The turret of a floor-mounted picking arm turns 180° each way, and a loose stop piece in the base must let the turret's lug pass and then halt it 0.5 to 1.5° beyond either end. It slides dry, in workshop dust, in a straight channel 36 mm wide and 22 deep, whose centre line runs 216 mm from the swivel axis and square to the radius; urethane blocks of 95 Shore A, 30 mm long, 30 wide and 20 high, close both ends, with 148 mm between them. Heights from the channel's floor: a 10 mm cover lies on at 22, with a slot 23 wide and 98 long, the lug's lower end is at 34 and the turret's underside at 46; the lug is 28 mm wide along its path, narrows downward by 2° of casting draft on each flank, spans radii of 201 to 226 mm and pushes with the drive's 3,050 N·m, and 1,500 stops are needed a year.

At 216 mm, 3,050 N·m is a push of 14.1 kN. It meets a tooth that rises through the slot to a height of 44, so lug and tooth overlap by 10 mm. The lug's draft lays the push on the tooth's upper edge, 22 mm above its root. The tooth is 22 wide and 24 long: at its root it sees 14,100×22/(22×24²/6) = 147 MPa. Pre-hardened 42CrMo4 carries that with a good margin, and is milled to size with no heat treatment afterwards.

The body is 90 long, which leaves 29 mm of travel each way. Less half the tooth and half the lug, 29 − 12 − 14 = 3 mm, or 0.8° past the half turn. There the dog only meets the block. The full push, 14,100/(30×20) = 23.5 MPa, squeezes the urethane until it fills the channel, 30 − 30×30×20/(36×22) = 7 mm further on. So with blocks all of urethane the lug halts at about 10 mm, or 2.7°, which is 1.2° too late. A dog long enough to make up for that would meet the block before the half turn is complete. The blocks' designer is therefore asked to make each of 24 mm of steel, faced toward the dog with 6 mm of the same urethane, in the same outline. The face gives by a third at most, 2 mm, and the lug then halts within 3 + 2 = 5 mm, or 1.3°. The blocks stay 148 mm apart, so the dog keeps its length.

The push acts 34 mm above the middle of the block's urethane face. A guide 2.6 times as long keeps the dog from jamming dry, and limits the lift at its heel to 14.1×34/90 = 5.3 kN, which the cover takes. Play is 0.2 mm across the channel and 0.3 in height.

The part in CadQuery (millimetres):

```python
"""Stop dog. The turret's lug pushes it along its channel, and so can pass half a turn each way. Its guide is 2.6 times as long as the push is high: it slides dry.
Drawn in its place in the arm: the swivel axis is at X = 0, Y = 0, and the channel's floor at Z = 122."""

import cadquery as cq

DOG_X = -216
DOG_FLOOR = 122
RAIL_TOP = 144
DOG_TOP = 166
DOG_PLAY = 0.2
DOG_WIDTH = 36
DOG_LENGTH = 90
DOG_TOOTH = (22, 24)

tooth = (
    cq.Workplane("XY", origin=(DOG_X, 0, RAIL_TOP - DOG_PLAY))
    .rect(*DOG_TOOTH)
    .extrude(DOG_TOP - RAIL_TOP + DOG_PLAY)
    .edges("|Z")
    .fillet(2)
)

dog = (
    cq.Workplane("XY", origin=(DOG_X, 0, DOG_FLOOR + DOG_PLAY / 2))
    .rect(DOG_WIDTH - DOG_PLAY, DOG_LENGTH)
    .extrude(RAIL_TOP - DOG_FLOOR - 1.5 * DOG_PLAY)
    .edges("|Z")
    .fillet(4)
    .union(tooth)
)

result = dog
```
